We need 500,000 a year of the upper rear door of a shielded data jack. It pushes a wire guide home, clamps the cable from above and locks to the lower door. With x back from the jack's face, y up and z out from its centre, the hinge sockets are 1.4 mm across at x 13.9, y 8.7, z ±6.5 to ±7.25. They are open to the front until the door hangs in them; then their lips are staked over its stubs.

The guide's tracks, at z ±5.4 to ±6.5, crest at x 25.65, y 3.8 with a 13 mm crown, follow an arc of 13.37 mm radius about the hinge below y 2.1, and push back with 60 N. The lower door has rigid teeth 1.0 wide at z ±6.85, from y -6.8 to -5.3, reaching back to x 28.65 from a face at x 28.2; their lower flanks are undercut by 0.3. A nylon spring moves that door, so this one need not flex. A panel latch 9.0 wide rises through the door's front as far back as x 15.9. On each side a tongue of the jack's shoulder, at z ±7.25 to ±8.3, stands between the doors; it narrows from y ±3.4 at x 12.05 to y ±2.1 at x 13.4. The cable, 5.5 to 7.5 mm, is centred on y -1.7; a tie may go round it.

Nothing here has to spring, which suits die-cast zinc, nickel plated like any outer part of a shield. The web is 0.9 mm thick, with a notch 9.4 mm wide for the panel latch.

Two arms, 1.5 mm thick, reach down behind the lower door to y -8.3. Each has an eye of 2.0 x 1.3 mm, whose lower edge is raked to match the tooth's undercut. A gusset stiffens each arm's root, and a plinth joins the two. If the arms had to flex over the teeth, they would strain 3 x 1.5 x 0.45 / (2 x 4.4²) = 5.2% over the 4.4 mm from the gusset's foot to the eye's lower edge and stay bent.

Round noses of 0.8 mm radius drive the guide; the corner windows above them let the mould core their upper sides. The half trough for the cable ends in a flange that holds a tie on. The two doors' troughs stand 6.0 mm apart, so a 5.5 mm cable is loose until the tie draws them closer, by up to 0.75 mm. A hood covers the front of the trough, arched inside so that the tie can pass under it.

The model, in FreeCAD:

```python
"""Upper door."""

import FreeCAD as App
import Part
from FreeCAD import Vector
from math import cos, pi, radians, sin, sqrt, tan

DRAFT, CORE_DRAFT = 0.6, 1.0
LEAN, SHUT_OFF = tan(radians(DRAFT)), tan(radians(3.2))  # slopes of walls, and of faces where steel shuts on steel
CAST_R, PLAY = 0.3, 0.1
SIDES = (1, -1)
PIVOT_X, PIVOT_Y = 13.9, 8.7
STUB_D = 1.3
SOCKET_Z = 6.5
SQUEEZE, OVERSWING = 2.5, 3.2  # degrees past shut: the doors meet each other; one alone meets the shoulders' tongues
DOOR_W, DOOR_Y, DOOR_EDGE, SEAM = 16.8, 10.1, 0.15, 0.2
DOOR_WALL, DOOR_INSIDE = 0.9, 14.7
DOOR_FRONT, DOOR_NOSE, WEB_X, SEAM_END = 12.1, 1.6, 15.4, 25.8
TONGUE_X, NOTCH_Y, NOTCH_TOP = 13.4, 2.3, 3.5  # notches round the shoulders' tongues
WINDOW_X, WINDOW_IN, WINDOW_OUT, WINDOW_R = 24.3, 4.9, 7.6, 0.4
GRIP_PITCH, GRIP_W, GRIP_H, GRIP_LENGTHS = 1.65, 0.6, 0.2, (5.8, 8.0, 10.2)
CAM_X, CAM_Y, CAM_R, CAM_Z = 26.1, 1.5, 0.8, 5.4  # round noses that drive the wire manager
WEB_Y = DOOR_Y - DOOR_WALL
FRONT_X = DOOR_FRONT + SHUT_OFF * (DOOR_Y - DOOR_NOSE - NOTCH_TOP)
NOTCH_X = TONGUE_X + tan(radians(OVERSWING)) * (PIVOT_Y - NOTCH_Y)
SEAM_Y = tan(radians(SQUEEZE)) * (SEAM_END - PIVOT_X) / 2  # half of the seam at its rear end
COLLAR_Y, COLLAR_GAP, COLLAR_W, COLLAR_END = -1.7, 1.6, 8.8, 33.2
BORE_R, BORE_H, COLLAR_WALL = 4.0, 6.0, 0.8
FLANGE_T, FLANGE_H, FLANGE_R = 0.9, 9.8, 5.8
UPPER_BACK, UPPER_KINK = 28.7, 4.9
ARM_X, ARM_BACK, ARM_Z, ARM_R, ARM_NOSE_R = 28.2, 29.7, 5.5, 1.1, 0.7
ARM_ROOT, ARM_GUSSET, ARM_TIP = 0.7, -2.1, -8.3
EYE_Y, EYE_Z, EYE_L, EYE_W = -5.8, 6.85, 2.0, 1.3
EYE_LOW, EYE_TOP = EYE_Y - EYE_L / 2, EYE_Y + EYE_L / 2
HOOD_BACK, HOOD_HEEL, HOOD_EDGE, RECESS_TOP, RECESS_R = 31.0, 2.0, 0.3, 5.7, 6.5
HOOD_LOW = COLLAR_Y + FLANGE_H / 2 + PLAY  # the hood's horns end above the flange
LATCH_NOTCH_X, UPPER_WINDOW_END, UPPER_GRIP_X = 16.8, 28.0, 19.0
TOOTH_CREST = 28.65
HOOK_RISE = 0.3
LATCH_W = 9.0


def panel(x0, x1, z0, z1, y, height):
    """A block between two pairs of coordinates, rising from y."""
    return Part.makeBox(x1 - x0, height, z1 - z0, Vector(x0, y, z0))


def prism(points, direction):
    return Part.Face(Part.makePolygon(points + points[:1])).extrude(direction)


def side_prism(points, z, height):
    """An (x, y) outline, extruded along z."""
    return prism([Vector(x, y, z) for x, y in points], Vector(0, 0, height))


def cross_prism(points, x, length):
    """A (y, z) outline, extruded along x."""
    return prism([Vector(x, y, z) for y, z in points], Vector(length, 0, 0))


def opposite(shape):
    """The same shape on the other side of the middle plane."""
    return shape.mirror(Vector(0, 0, 0), Vector(0, 0, 1))


def edges_at(shape, test):
    """The edges whose centres pass a test."""
    return [e for e in shape.Edges if test(e.CenterOfMass)]


def arch(x, low, top, radius, length):
    """A segment of a round bar along x, flat at low and with its crown at top."""
    half = sqrt(radius**2 - (low - top + radius) ** 2)
    start, crown, end = Vector(x, low, -half), Vector(x, top, 0), Vector(x, low, half)
    outline = Part.Wire([Part.Arc(start, crown, end).toShape(), Part.LineSegment(end, start).toShape()])
    return Part.Face(outline).extrude(Vector(length, 0, 0))


def door_room(back):
    """The inside of a door, widest at the seam."""
    depth = WEB_Y - ARM_TIP
    grow = depth * tan(radians(CORE_DRAFT))
    inside = DOOR_INSIDE / 2
    half = inside + grow
    room = Part.makeWedge(0, ARM_TIP, -half, -inside, grow, back + grow, WEB_Y, half, inside, back)
    return room.makeFillet(CAST_R, edges_at(room, lambda c: c.y > WEB_Y - 0.01 and abs(c.z) > 1))


def window_outline(x0, x1, z0, z1, radius, y):
    centres = [(x1 - radius, z1 - radius), (x0 + radius, z1 - radius), (x0 + radius, z0 + radius), (x1 - radius, z0 + radius)]
    corners = [
        [Vector(x + radius * cos(a), y, z + radius * sin(a)) for a in (n * pi / 2, (n + 0.5) * pi / 2, (n + 1) * pi / 2)]
        for n, (x, z) in enumerate(centres)
    ]
    edges = []
    for corner, following in zip(corners, corners[1:] + corners[:1]):
        edges.append(Part.Arc(*corner).toShape())
        edges.append(Part.LineSegment(corner[2], following[0]).toShape())
    return Part.Wire(edges)


def windows(back):
    """The two corner windows, through which the cams' upper sides are cored."""
    depth = DOOR_Y - CAM_Y
    steep, slight = SHUT_OFF * depth, LEAN * depth
    outer = window_outline(WINDOW_X, back, WINDOW_IN, WINDOW_OUT, WINDOW_R, DOOR_Y)
    inner = window_outline(WINDOW_X + steep, back - slight, WINDOW_IN + steep, WINDOW_OUT - slight, PLAY, CAM_Y)
    core = Part.makeLoft([outer, inner], True, True)
    core = core.cut(panel(CAM_X, COLLAR_END, -DOOR_W, DOOR_W, 0, CAM_Y + CAM_R))
    return core.fuse(opposite(core))


def grip_rib(x, length):
    """A round-ended rib with sloping sides."""
    foot, top = GRIP_W / 2, GRIP_W / 2 - GRIP_H * tan(radians(30))
    reach = (length - GRIP_W) / 2
    low, high = DOOR_Y, DOOR_Y + GRIP_H
    bar = side_prism([(x - foot, low), (x + foot, low), (x + top, high), (x - top, high)], -reach, 2 * reach)
    profile = [Vector(x, low, -reach), Vector(x + foot, low, -reach), Vector(x + top, high, -reach), Vector(x, high, -reach)]
    end = Part.Face(Part.makePolygon(profile + profile[:1])).revolve(profile[0], Vector(0, 1, 0), 180)
    return bar.fuse(end).fuse(opposite(end)).removeSplitter()


def door_shell(rear, room, grip_x, window_end):
    """A U section with pivot stubs, three grip ribs, and two cams that press the wire manager home."""
    front = [(DOOR_FRONT + DOOR_NOSE, DOOR_Y), (DOOR_FRONT, DOOR_Y - DOOR_NOSE), (FRONT_X, NOTCH_TOP), (NOTCH_X, NOTCH_Y),
             (NOTCH_X + 0.15, SEAM / 2), (SEAM_END, SEAM_Y)]
    strut = [(CAM_X, CAM_Y - CAM_R), (window_end + 0.3, CAM_Y), (window_end + 0.3, CAM_Y + CAM_R), (CAM_X, CAM_Y + CAM_R)]
    half, narrow, inside = DOOR_W / 2, DOOR_W / 2 - LEAN * DOOR_Y, DOOR_INSIDE / 2
    section = [(-1, half + LEAN), (DOOR_Y + 1, narrow - LEAN)]
    section += [(y, -z) for y, z in section[::-1]]

    door = side_prism(front + rear, -half - 1, 2 * (half + 1))
    nose = edges_at(door, lambda c: abs(c.z) < 1 and c.x < DOOR_FRONT + DOOR_NOSE + 0.1 and c.y > PIVOT_Y - 1)
    door = door.makeFillet(DOOR_NOSE, nose)
    door = door.common(cross_prism(section, 0, COLLAR_END))
    door = door.makeChamfer(DOOR_EDGE, edges_at(door, lambda c: abs(c.z) > 1 and c.y > SEAM_Y + 0.01))
    door = door.cut(room).cut(windows(window_end))
    door = door.cut(panel(0, WEB_X, -inside - 0.01, inside + 0.01, PIVOT_Y, DOOR_Y - PIVOT_Y))

    stub = Part.makeCylinder(STUB_D / 2, inside - SOCKET_Z, Vector(PIVOT_X, PIVOT_Y, SOCKET_Z + PLAY))
    cam = side_prism(strut, CAM_Z, WINDOW_OUT - CAM_Z)
    cam = cam.fuse(Part.makeCylinder(CAM_R, WINDOW_OUT - CAM_Z, Vector(CAM_X, CAM_Y, CAM_Z))).removeSplitter()
    for part in (stub, cam):
        door = door.fuse(part).fuse(opposite(part))
    for n, length in enumerate(GRIP_LENGTHS):
        door = door.fuse(grip_rib(grip_x + n * GRIP_PITCH, length))
    return door.removeSplitter()


def trough(x, radius, height, length):
    """One collar half, out to an arc that stands height / 2 from the cable's axis."""
    low = COLLAR_Y + COLLAR_GAP / 2
    return arch(x, low, COLLAR_Y + height / 2, radius, length).common(
        panel(x, x + length, -COLLAR_W / 2, COLLAR_W / 2, low, FLANGE_H)
    )


def collar(start):
    flange = trough(COLLAR_END - FLANGE_T, FLANGE_R, FLANGE_H, FLANGE_T)
    flange = flange.makeFillet(CAST_R, [e for e in flange.Edges if isinstance(e.Curve, Part.Circle)])
    return flange.fuse(trough(start, BORE_R + COLLAR_WALL, BORE_H + 2 * COLLAR_WALL, COLLAR_END - start))


def cable_way():
    return trough(SEAM_END, BORE_R, BORE_H, COLLAR_END - SEAM_END)


def recess():
    """The arch in the hood, over the cable tie."""
    return arch(UPPER_BACK, HOOD_LOW, RECESS_TOP, RECESS_R, COLLAR_END - UPPER_BACK)


def eye_core(side, back):
    eye = [(ARM_X, EYE_LOW + HOOK_RISE), (TOOTH_CREST, EYE_LOW), (back, EYE_LOW), (back, EYE_TOP), (ARM_X, EYE_TOP)]
    return side_prism(eye, side * EYE_Z - EYE_W / 2, EYE_W)


edge, out = COLLAR_Y + COLLAR_GAP / 2, DOOR_W / 2 - SEAM
rear = [(ARM_BACK, SEAM_Y), (ARM_BACK, ARM_ROOT), (UPPER_BACK, UPPER_KINK), (UPPER_BACK - 0.06, DOOR_Y - 0.5), (UPPER_BACK - 0.6, DOOR_Y)]
arm = [(SEAM_END + PLAY, ARM_ROOT), (SEAM_END + PLAY, SEAM_Y), (ARM_X, ARM_GUSSET), (ARM_X + 0.06, ARM_TIP), (ARM_BACK, ARM_TIP), (ARM_BACK, ARM_ROOT)]

# two round-ended arms with eyes
lean = LEAN * ARM_TIP
half = [(ARM_ROOT, out), (ARM_TIP, out + lean), (ARM_TIP, ARM_Z - lean), (edge, ARM_Z)]
arms = cross_prism(half + [(y, -z) for y, z in half[::-1]], SEAM_END, ARM_BACK - SEAM_END)
middle = (SEAM_END + ARM_BACK) / 2
arms = arms.makeFillet(ARM_R, edges_at(arms, lambda c: c.y < ARM_TIP + 0.01 and abs(c.x - middle) < 0.1))
door = side_prism(arm, -DOOR_W, 2 * DOOR_W)
door = door.makeFillet(ARM_NOSE_R, edges_at(door, lambda c: c.y < ARM_TIP + 0.01 and abs(c.z) < 0.1))
door = door.common(arms)
for s in SIDES:
    door = door.cut(eye_core(s, ARM_BACK))
upper_room = door_room(UPPER_BACK - 1.0)
door = door.cut(upper_room).fuse(door_shell(rear, upper_room, UPPER_GRIP_X, UPPER_WINDOW_END))

notch = LATCH_W / 2 + 0.2  # room for the panel latch
door = door.cut(panel(0, LATCH_NOTCH_X, -notch, notch, WEB_Y, DOOR_WALL))

# the corner windows run out to the rear
shrink = LEAN * (DOOR_Y - UPPER_KINK)
corner = Part.makeWedge(
    SEAM_END + shrink, UPPER_KINK, ARM_Z - 0.2 + shrink, ARM_Z - 0.2, SEAM_END,
    COLLAR_END - shrink, DOOR_Y, WINDOW_OUT - shrink, WINDOW_OUT, COLLAR_END,
)
door = door.cut(corner).cut(opposite(corner))

# the hood, on a plinth that joins the arms
plinth = panel(ARM_X, ARM_BACK, -ARM_Z, ARM_Z, edge, HOOD_LOW - edge)
shrink = LEAN * (DOOR_Y - HOOD_LOW)
hood = Part.makeWedge(
    UPPER_WINDOW_END, HOOD_LOW, -ARM_Z, -ARM_Z + shrink, UPPER_WINDOW_END + shrink,
    HOOD_BACK, DOOR_Y, ARM_Z, ARM_Z - shrink, HOOD_BACK - shrink,
)
heel = max(hood.Edges, key=lambda e: e.CenterOfMass.x + e.CenterOfMass.y)
hood = hood.makeChamfer(HOOD_HEEL, [heel])
hood = hood.makeChamfer(
    HOOD_EDGE, edges_at(hood, lambda c: c.x > HOOD_BACK - HOOD_HEEL - 0.1 and c.y > HOOD_LOW + 0.1)
)
door = door.fuse(plinth).fuse(hood).cut(recess())
door = door.fuse(collar(UPPER_BACK)).cut(cable_way())

result = door.removeSplitter()
Part.show(result)
```
